The rear shell of a child's gamepad, 200,000 a year, holds cells and buzzer and meets a 134 x 106 mm front shell 14 mm above its flat underside. With x and y from the point midway between the sticks, y toward the top edge, three AAA cells (10.5 x 44.5 mm) lie along x at y = -20.4, -9.5 and 1.4, their plus poles toward +x, -x and +x, 7 mm up, between 0.3 mm thick contacts with 0.6 mm bosses at x = ±25 and a 6 mm spring at each minus pole; a cell put in backwards must not make contact. A door 1.3 mm thick closes them, with tabs at x = ±12 and a 2 mm screw at (0, 12.2). Screws of 2 mm at (±11.5, 14.6) and (±51, -46) reach bosses 11 mm up, the circuit board needs support at 14.5 mm under its keys at (±10.4, -1.6), (±10.4, -15.3), (±20.3, -25.2) and (0, -25.7), the buzzer is at (35, 0), 10.4 mm up, and two shoulder keys of 12.6 x 4.6 mm leave at x = ±28, 11.4 mm up. It must survive a half-metre fall.

A gamepad should feel stiff and look clean, so it is ABS with a 1.5 mm wall, injection moulded. Where wall meets floor the inside has a 0.75 mm radius, because a sharp corner gathers stress in a fall.

The cell bay is a box sunk into the shell from outside, with a roof at 12.4 mm. Cradles of 10.6 mm at x = ±12 locate the cells. The contacts slide into grooves behind ribs that stand 1.25 mm in from the wall. The plus boss reaches only 0.9 mm, so a reversed cell's flat end that meets the ribs stays off it. Each plus boss has a rib on both sides, 3.8 mm from its axis. One rib would not do: an AAA cell may be as thin as 9.5 mm, and can then lie almost 1 mm aside in its cradles, slip past that rib and make contact. The bosses at y = -9.5 and 1.4 are on contacts that link two cells, so a rib 3.3 mm wide crosses the middle of each link, with the groove running on behind it: at y = -14.95 on the -x side and at y = -4.05 on the +x side.

Four ribs on the bay's roof, at y = -25.4, -15.3, -9.5 and -1.6, carry the circuit board, so that key presses do not bend it. The first runs to x = ±22; at ±18, like the others, it would end 2.3 mm short of the keys at ±20.3. Those at -15.3 and -1.6 lie right under the other four keys, which the one at -9.5 alone would miss by 5.8 and 7.9 mm. A tube with a 9 mm bore reaches up to the buzzer, over seven holes of 2.2 mm. Hollow towers take the screw heads.

The shoulder keys pass through notches that are open at the seam, with edges leaning 3 degrees, so they need no slides in the mould. The windows for the door's tabs lean 3 degrees too, because the mould's halves shut on each other there and would rub on upright faces.

The ribs that keep the shoulder keys in and the buzzer tube's wall are 0.9 mm thick at the root, 60% of the shell's wall. At 1.2 to 1.3 mm they would be 80 to 90% of it, and sink marks would show outside.

The part in CadQuery (millimetres):

```python
"""Pad back."""

import math
import cadquery as cq

PAD_WALL = 1.5
DRAFT = 1.5
SHUT_OFF = 3  # lean of the edges of notches and windows, where the halves of a mould shut on each other
KEY_LIFT = 0.3
PAD_SEAM = 14
PAD_EDGE = [(0, 26.8), (17, 26.6), (35, 25), (47, 22), (55.5, 16), (61.3, 5), (65.2, -12), (66.8, -30), (66, -46), (62, -59), (55.8, -66.8), (48.5, -68.9),
            (41.8, -66.5), (35.8, -59.8), (30.3, -52.8), (23.3, -46.3), (13, -42.4), (0, -41)]
PAD_CORNER_R, BOX_CORNER_R = PAD_WALL / 2, 0.6  # inside corners of both shells, and of the cells' bay
PAD_BACK = [(PAD_SEAM, 0), (10, 0.9), (5, 3.4), (0, 7)]  # height and inset of the back shell
STUB = [(19.5, 20), (12, 35.6), (9.4, 37.3)]
STUB_BOTTOM = 9
STICK_X = 35
PAD_BOARD_Z = 14.5
PAD_SCREWS = [(s * x, y) for x, y in ((11.5, 14.6), (51, -46)) for s in (-1, 1)]
PAD_PILOT = 1.6
PAD_CLEAR = 2.2
PAD_BOSS_D = 4.4
PAD_TOWER_Z = 11
SHOULDER_X = 28
SHOULDER_Y = 20.4
SHOULDER_Z = 11.4
SHOULDER_W = 12.6
SHOULDER_H = 4.6
AAA_Z = 7
AAA_YS = (-20.4, -9.5, 1.4)
BOX_X, BOX_Y0, BOX_Y1, BOX_TOP, BOX_WALL = 25, -26, 7, 12.4, 1.2  # the cells' bay
CRADLE_X, CRADLE_Z, CRADLE_D = 12, 9.3, 10.6
DOOR_T, DOOR_SCREW_Y, DOOR_CUP, DOOR_TAB_X, DOOR_FLOOR = 1.3, 12.2, 3, 12, 1.2
DOOR_SCREW_L = 7
STRIP_T = 0.3
CONTACT_W = 9
TAG_W = 2.8
TAG_Z = 10.2
BUZZER, BUZZER_Z, SOUND_HOLE, SOUND_TUBE = (STICK_X, 0), 10.4, 2.2, 9


def tan(degrees):
    return math.tan(math.radians(degrees))


def moved_in(points, by):
    """The points of a closed outline, moved inward by one distance."""
    n = len(points)
    hand = math.copysign(1, sum(p[0] * q[1] - p[1] * q[0] for p, q in zip(points, points[1:] + points[:1])))
    out = []
    for k in range(n):
        p = cq.Vector(*points[k])
        a, b = (p - cq.Vector(*points[k - 1])).normalized(), (cq.Vector(*points[(k + 1) % n]) - p).normalized()
        q = p + cq.Vector(-a.y - b.y, a.x + b.x) * (hand * by / (1 + a.dot(b)))
        out.append((q.x, q.y))
    return out


def together(bodies):
    """Several bodies on one stack, to be joined or cut in one go."""
    group = cq.Workplane()
    for body in bodies:
        group.add(body)
    return group


def block(x0, x1, y0, y1, z0, z1, inset=0.0, draft=DRAFT):
    """The plan rectangle holds at z1, and spreads by the draft toward z0, which may lie above or below."""
    w, h = abs(x1 - x0) - 2 * inset, abs(y1 - y0) - 2 * inset
    spread = 2 * abs(z1 - z0) * tan(draft)
    return (
        cq.Workplane(origin=((x0 + x1) / 2, (y0 + y1) / 2, z0))
        .rect(w + spread, h + spread)
        .workplane(offset=z1 - z0)
        .rect(w, h)
        .loft(ruled=True)
    )


def post(x, y, z0, z1, d, draft=0.0):
    """A round post or pin of diameter d at z1, which spreads by the draft toward z0."""
    if not draft:
        return cq.Workplane(origin=(x, y, z1)).circle(d / 2).extrude(z0 - z1)
    h = abs(z1 - z0)
    cone = cq.Solid.makeCone(d / 2, d / 2 + h * tan(draft), h, cq.Vector(x, y, z1), cq.Vector(0, 0, math.copysign(1, z0 - z1)))
    return cq.Workplane(obj=cone)


def turned(path):
    """An outline in (r, z), turned about z."""
    return cq.Workplane("XZ").polyline(path).close().revolve(360, (0, 0, 0), (0, 1, 0))


def bore(x, y, mouth, end, d):
    """A blind hole along z with a lead-in at its mouth."""
    way = math.copysign(1, end - mouth)
    return turned([(0, mouth - way), (d / 2 + 0.25, mouth - way), (d / 2 + 0.25, mouth), (d / 2, mouth + 0.35 * way), (d / 2, end), (0, end)]).translate((x, y, 0))


def tower(x, y, floor, top, d, wall):
    """A hollow screw tower that rises from a floor: its outside with a cup for the boss above, and the room for the screw's head."""
    outside = turned([(0, floor), (d / 2 + wall + (top - floor) * tan(1), floor), (d / 2 + wall, top + 0.8), (d / 2, top + 0.8), (d / 2 - 0.1, top), (0, top)])
    return outside.translate((x, y, 0)), post(x, y, floor - 3, top - wall - 0.1, d - 0.3, 1)


def whole(half):
    """Both sides of an outline that is given for x >= 0."""
    return half + [(-x, y) for x, y in half[::-1] if x]


def loop(points):
    edge = cq.Edge.makeSpline([cq.Vector(*p) for p in points], periodic=True, parameters=pad_steps())
    return cq.Wire.assembleEdges([edge])


def pad_steps():
    points, run = whole(PAD_EDGE), [0]
    for p, q in zip(points, points[1:] + points[:1]):
        run.append(run[-1] + math.dist(p, q))
    return run


def stub(z0, z1, t):
    """The aerial stub from the seam z0 to its flat z1, with a bevel."""
    way, plan = math.copysign(1, z1 - z0), whole(STUB)
    levels = [(z0 - way * t, t), (z1 - way * (2.6 + 0.4 * t), t + 0.5), (z1 - way * t, 2.7 + 0.5 * t)]
    wires = []
    for z, inset in levels:
        points = moved_in([(x, y if y > 30 else y - inset) for x, y in plan], inset)
        wires.append(cq.Wire.makePolygon([cq.Vector(x, y, z) for x, y in points], close=True))
    return cq.Workplane(obj=cq.Solid.makeLoft(wires, True))


def pad_back_skin(t=0.0):
    levels = [(z + t * (0.9 * (z == 0) + (z == PAD_SEAM)), inset + t * (1.15 if 0 < z < 10 else 1 if z else 0.6)) for z, inset in PAD_BACK]
    wires = [loop([(x, y, z) for x, y in moved_in(whole(PAD_EDGE), inset)]) for z, inset in levels]
    body = cq.Workplane(obj=cq.Solid.makeLoft(wires)).union(stub(PAD_SEAM, STUB_BOTTOM, t))
    if t:
        return body.cut(cq.Workplane().box(180, 180, t, centered=(True, True, False)))  # the floor
    flank = body.faces("not %PLANE").sort(lambda face: face.Area()).last()
    return flank.edges().filter(lambda edge: STUB_BOTTOM - 0.1 < edge.Center().z < PAD_SEAM - 0.1).fillet(PAD_CORNER_R)  # the root of the stub


def pad_room(room):
    """The room in a shell, rounded along its one long closed edge, where the wall meets the floor."""
    return room.faces("<Z").edges().fillet(PAD_CORNER_R)


def cell_bay(t, z0=-1.0):
    """The bay of the three cells; t grows it."""
    room = block(-BOX_X, BOX_X, BOX_Y0, BOX_Y1, z0, BOX_TOP + t, -t, 0.6)
    return room.faces(">Z").edges("<Y or >Y").fillet(BOX_CORNER_R + t)


def door_seat(t, z0=-1.0):
    """The recess of the door and of its screw's cup; t grows it."""
    seat = block(-BOX_X - BOX_WALL, BOX_X + BOX_WALL, BOX_Y0 + t, BOX_Y1 + BOX_WALL, z0, DOOR_T + t, -t, 0.6)
    neck = cq.Workplane(origin=(0, BOX_Y1, z0)).box(6 + 2 * t, DOOR_SCREW_Y - BOX_Y1, DOOR_T + t - z0, centered=(True, False, False))
    return [seat, post(0, DOOR_SCREW_Y, z0, DOOR_CUP + t, 7 + 2 * t, 1), neck]


def door_windows():
    return [block(x - 3.2, x + 3.2, BOX_Y0 - BOX_WALL - 0.2, BOX_Y0 + 1, -1, 2.9, draft=SHUT_OFF) for x in (-DOOR_TAB_X, DOOR_TAB_X)]


def shoulder_notches():
    return [block(x - SHOULDER_W / 2 - 0.1, x + SHOULDER_W / 2 + 0.1, SHOULDER_Y, 32, PAD_SEAM + 1, SHOULDER_Z - SHOULDER_H / 2 - 0.15, draft=SHUT_OFF) for x in (-SHOULDER_X, SHOULDER_X)]


def pad_towers():
    return [tower(x, y, 0.5, PAD_TOWER_Z, PAD_BOSS_D + 0.3, BOX_WALL) for x, y in PAD_SCREWS]


def contact_places():
    """Side of the bay, middle and number of cells of each contact: two links, then plus and minus."""
    a, b, c = AAA_YS
    return [(-1, (a + b) / 2, 2), (1, (b + c) / 2, 2), (1, a, 1), (-1, c, 1)]


def contact_half(cells):
    return ((cells - 1) * (AAA_YS[1] - AAA_YS[0]) + CONTACT_W) / 2


def tag_notches():
    """Each end contact's tag rises through the bay's roof here, and is folded out over the wall."""
    return [block(side * (BOX_X - 1), side * (BOX_X + 3), y - TAG_W / 2 - 0.3, y + TAG_W / 2 + 0.3, PAD_SEAM + 1, TAG_Z, draft=1) for side, y, _ in contact_places()[2:]]


def door_bore_end():
    return DOOR_CUP - DOOR_FLOOR + DOOR_SCREW_L + 0.7


part = pad_back_skin().cut(pad_room(pad_back_skin(PAD_WALL)))
part = part.union(together([
    cell_bay(BOX_WALL, 0.5),
    *door_seat(BOX_WALL + 0.1, 0.5),
    post(0, DOOR_SCREW_Y, 2, door_bore_end() + 1.3, PAD_BOSS_D - 0.2, 0.7),
    *(outside for outside, _ in pad_towers()),
]))
part = part.union(together(
    block(-x, x, y - 0.5, y + 0.5, BOX_TOP + 0.5, PAD_BOARD_Z) for x, y in ((22, BOX_Y0 + 0.6), (18, -15.3), (18, AAA_YS[1]), (18, -1.6))
))  # carry the board under the keys

# The buzzer's tube and the ribs of the shoulder keys are 0.9 thick at the root, so that no sink marks show outside
part = part.union(post(*BUZZER, 1, BUZZER_Z, SOUND_TUBE + 1.6, 0.7).cut(post(*BUZZER, BUZZER_Z + 1, 0, SOUND_TUBE, 0.7)))
ribs = [
    block(x + s * (SHOULDER_W / 2 + 0.25), x + s * (SHOULDER_W / 2 + 1), SHOULDER_Y + 1.2 + KEY_LIFT, 30, 1, PAD_SEAM - 0.1, draft=0.5)
    for x in (-SHOULDER_X, SHOULDER_X) for s in (-1, 1)
]
part = part.union(pad_back_skin(PAD_WALL / 2).intersect(together(ribs)))

part = part.cut(together([cell_bay(0), *door_seat(0), *door_windows(), bore(0, DOOR_SCREW_Y, DOOR_CUP, door_bore_end(), PAD_PILOT)]))
part = part.cut(together([room for _, room in pad_towers()] + [post(x, y, PAD_TOWER_Z - 3, PAD_TOWER_Z + 1, PAD_CLEAR) for x, y in PAD_SCREWS]))
part = part.cut(together(shoulder_notches()))

# the buzzer's holes
part = part.cut(
    cq.Workplane(origin=(*BUZZER, 0))
    .circle(SOUND_HOLE / 2)
    .polarArray(SOUND_HOLE + 1, 0, 360, 6)
    .circle(SOUND_HOLE / 2)
    .extrude(PAD_WALL + 0.5)
)

for x in (-CRADLE_X, CRADLE_X):  # cradles of the cells
    seats = cq.Workplane("YZ", origin=(x - 2, 0, 0)).pushPoints([(y, AAA_Z) for y in AAA_YS]).circle(CRADLE_D / 2).extrude(4)
    part = part.union(block(x - 0.5, x + 0.5, BOX_Y0 - 0.5, BOX_Y1 + 0.5, BOX_TOP + 0.5, CRADLE_Z, draft=0.6).cut(seats))

for side in (-1, 1):  # the contacts slide into grooves behind ribs, which also keep a reversed cell off the plus bosses
    spans = sorted((y - contact_half(cells), y + contact_half(cells)) for s, y, cells in contact_places() if s == side)
    edges = [BOX_Y0 + 0.2, *spans[0], *spans[1], BOX_Y1 - 0.2]
    gap = (AAA_YS[1] - AAA_YS[0] - CONTACT_W) / 2
    links = [(y - gap, y + gap) for s, y, cells in contact_places() if s == side and cells == 2]  # a rib crosses the middle of each link
    part = part.union(together(
        block(side * (BOX_X - 1.25), side * (BOX_X + 0.5), a - 0.7, b + 0.7, BOX_TOP + 0.3, DOOR_T + 0.2, draft=0.55)
        for a, b in (*zip(edges[::2], edges[1::2]), *links)
    ))
    part = part.cut(together(block(side * (BOX_X - STRIP_T), side * BOX_X, a, b, DOOR_T, BOX_TOP, draft=0.6) for a, b in spans))

part = part.cut(together(tag_notches()))

result = part
```
